The curved plastic door of a robot's first-aid compartment is 3 mm thick and too limp to hang on its hinges alone. Two of these parts stiffen it and take the hinge arms.

Datum: the vertical axis of the door's curve; angles from the door's middle.

- Door: 215 mm inside radius, reaching 60.7° each way.
- Hinge arms: 8 mm thick and level, their middles 42 and 222 mm above the foot of the door, which is 321 mm high. Each has two M5 threads on a 203.5 mm radius, 47.0° and 54.4° to the left.
- The door's gap must be adjustable by a few tenths of a millimetre.
- A stop pad lies beyond 58° on the right.
- The compartment's walls come out to a 195.5 mm radius.
- Load: 50 N on the free edge with the door open against its stop.
- 200 a year.

The door's curve and the compartment's walls leave a band about 19 mm deep. I fill most of it with a flat arc, from 214.8 mm down to 198 mm radius, cut by laser from 8 mm aluminium plate. It keeps 2.5 mm from the walls and 0.2 mm from the door for an elastic glue line.

It runs from 56.5° on the left, past the hinge screws, to 50° on the right, short of the stop pad. One shape serves both places: it lies under the lower arm and over the upper one.

The load is worst at the door's top corner. The lower arm can then leave its stop, which only pushes one way, and the upper rib takes all 50 N at a lever of 340 mm, or 17 N m at the inner screw. Less the hole, the section sees about 67 N/mm², well under the 240 N/mm² at which 6061-T6 yields.

The two holes are drilled at 5.5 mm for M5. Their 0.25 mm of play each way is the door's adjustment.

CAD program (build123d, mm):

```python
"""Door rib. The axis of the door's curve stands at x = -14, y = 0; the door's middle lies toward -X, its left toward +Y."""

import math
from build123d import *

WALL = 3
BOND = 0.1
BASE_R = 253
REAR_X, REAR_R, REAR_ARC, SIDE_R, ROLL_FLAT = 232, 218, 64, 183, 4
HINGE_H = 8
RIB_S = 215
RIB_DEPTH = 20
RIB_SCREW_S = (-207, -179)
RIB_SCREW_DEPTH = 14.5
CLEAR = {3: 3.4, 4: 4.5, 5: 5.5, 6: 6.6}
UP = (Align.CENTER, Align.CENTER, Align.MIN)
CUT = Mode.SUBTRACT
SIDES = (1, -1)


def sin(degrees):
    return math.sin(math.radians(degrees))


def cos(degrees):
    return math.cos(math.radians(degrees))


def arc(degrees, r=BASE_R):
    return math.radians(degrees) * r


def polar(r, *angles):
    return [(r * cos(a), r * sin(a)) for a in angles]


def prism(face, z0, z1, mode=Mode.ADD, plane=Plane.XY):
    extrude(plane.offset(z0) * face, z1 - z0, dir=plane.z_dir, mode=mode)


def rounds(spots, d, z0, z1, mode=Mode.ADD):
    with Locations(*[(x, y, z0) for x, y in spots]):
        Cylinder(d / 2, z1 - z0, align=UP, mode=mode)


def holes(spots, d, z0, z1):
    rounds(spots, d, z0, z1, CUT)


class Track:
    """The face of a bent, rolled or formed wall, seen along its bends. The wall lies on its left; s runs along it.
    A step is a length, or (radius, degrees to the left). With both_ways the steps are mirrored about s = 0."""

    def __init__(self, point, heading, steps, both_ways=True):
        self.legs = []
        for way in SIDES[: 1 + both_ways]:
            s, start = 0, (Vector(*point), heading)
            for step in steps:
                length, bend = (arc(abs(step[1]), step[0]), math.copysign(1 / step[0], step[1])) if isinstance(step, tuple) else (step, 0)
                if s or way > 0:
                    self.legs.append((*sorted((s or -length * both_ways, s + way * length)), bend, s, start))
                s, start = s + way * length, self.walk(*start, bend, way * length)
        self.legs.sort(key=lambda leg: leg[0])
        self.start, self.end = self.legs[0][0], self.legs[-1][1]

    @classmethod
    def through(cls, *points):
        """From corners (x, y, radius) between two ends (x, y)."""
        runs = [Vector(*b[:2]) - Vector(*a[:2]) for a, b in zip(points, points[1:])]
        headings = [math.degrees(math.atan2(run.Y, run.X)) for run in runs]
        steps = [runs[0].length]
        for corner, run, before, after in zip(points[1:], runs[1:], headings, headings[1:]):
            turn = (after - before + 180) % 360 - 180
            reach = corner[2] * abs(sin(turn / 2) / cos(turn / 2))
            steps[-1:] = [steps[-1] - reach, (corner[2], turn), run.length - reach]
        return cls(points[0], headings[0], steps, both_ways=False)

    @staticmethod
    def walk(point, heading, bend, length):
        turn = math.degrees(bend * length)
        chord = 2 * sin(turn / 2) / bend if bend else length
        return point + Vector(*polar(chord, heading + turn / 2)[0]), heading + turn

    def pose(self, s):
        _, _, bend, origin, start = next((leg for leg in self.legs if s <= leg[1]), self.legs[-1])
        return self.walk(*start, bend, s - origin)

    def at(self, s, depth=0):
        point, heading = self.pose(s)
        return point + Vector(*polar(depth, heading + 90)[0])

    def seat(self, s, z, depth=0):
        """A place on the wall: x along it, y up, z out of it."""
        heading = self.pose(s)[1]
        return Plane(self.at(s, depth) + Vector(0, 0, z), (cos(heading), sin(heading), 0), (sin(heading), -cos(heading), 0)).location

    def spans(self, s0, s1):
        return [(max(a, s0), min(b, s1), bend) for a, b, bend, *_ in self.legs if min(b, s1) - max(a, s0) > 1e-6]

    def edges(self, s0, s1, depth, move=lambda p: p):
        ends = [([move(self.at(s, depth)) for s in (a, (a + b) / 2, b)], bend) for a, b, bend in self.spans(s0, s1)]
        return [Edge.make_three_point_arc(*p) if bend else Edge.make_line(p[0], p[2]) for p, bend in ends]

    def band(self, s0=None, s1=None, outer=0, inner=WALL):
        """The wall's section between two depths."""
        s0, s1 = (self.start, self.end) if s0 is None else (s0, s1)
        ends = [Edge.make_line(self.at(s, outer), self.at(s, inner)) for s in (s0, s1)]
        return Face(Wire([*self.edges(s0, s1, outer), ends[1], *self.edges(s0, s1, inner)[::-1], ends[0]]))

    def area(self, s0, s1, depth=0, move=lambda p: p):
        """What lies between the wall and its chord."""
        return Face(Wire([*self.edges(s0, s1, depth, move), Edge.make_line(move(self.at(s1, depth)), move(self.at(s0, depth)))]))

    def patch(self, s, z, r=0, outer=-2, inner=WALL + 2):
        """A piece of the wall with square edges and round corners: a panel, or the tool that cuts its opening."""
        solid = Solid.extrude(Pos(0, 0, z[0]) * self.band(*s, outer, inner), (0, 0, z[1] - z[0]))
        corners = [self.at(a, (outer + inner) / 2) + Vector(0, 0, b) for a in s for b in z]
        return solid.fillet(r, [solid.edges().sort_by_distance(c)[0] for c in corners]) if r else solid

    def trim(self, s0, s1, edge, far):
        """Tools that take the wall away from the height edge(s) to far, and leave a square edge as the laser does."""
        def section(s):
            return Wire.make_polygon([self.at(s, depth) + Vector(0, 0, z) for depth, z in ((-1, edge(s)), (WALL + 1, edge(s)), (WALL + 1, far), (-1, far))])
        counts = [(a, b, 4 + round(math.degrees(abs(bend) * (b - a)) / 8) if bend else 1) for a, b, bend in self.spans(s0, s1)]
        return [Solid.make_loft([section(a + (b - a) * k / n) for k in range(n + 1)]) for a, b, n in counts]


BODY = Track((-REAR_X, 0), -90, [(REAR_R, REAR_ARC), ROLL_FLAT, (SIDE_R, 100)])


def rib_screws():
    return [tuple(BODY.at(s, RIB_SCREW_DEPTH))[:2] for s in RIB_SCREW_S]


with BuildPart() as rib:
    prism(BODY.band(-RIB_S, RIB_S - 25, WALL + 2 * BOND, RIB_DEPTH), 0, HINGE_H)
    holes(rib_screws(), CLEAR[5], 0, HINGE_H)

result = rib.part
```
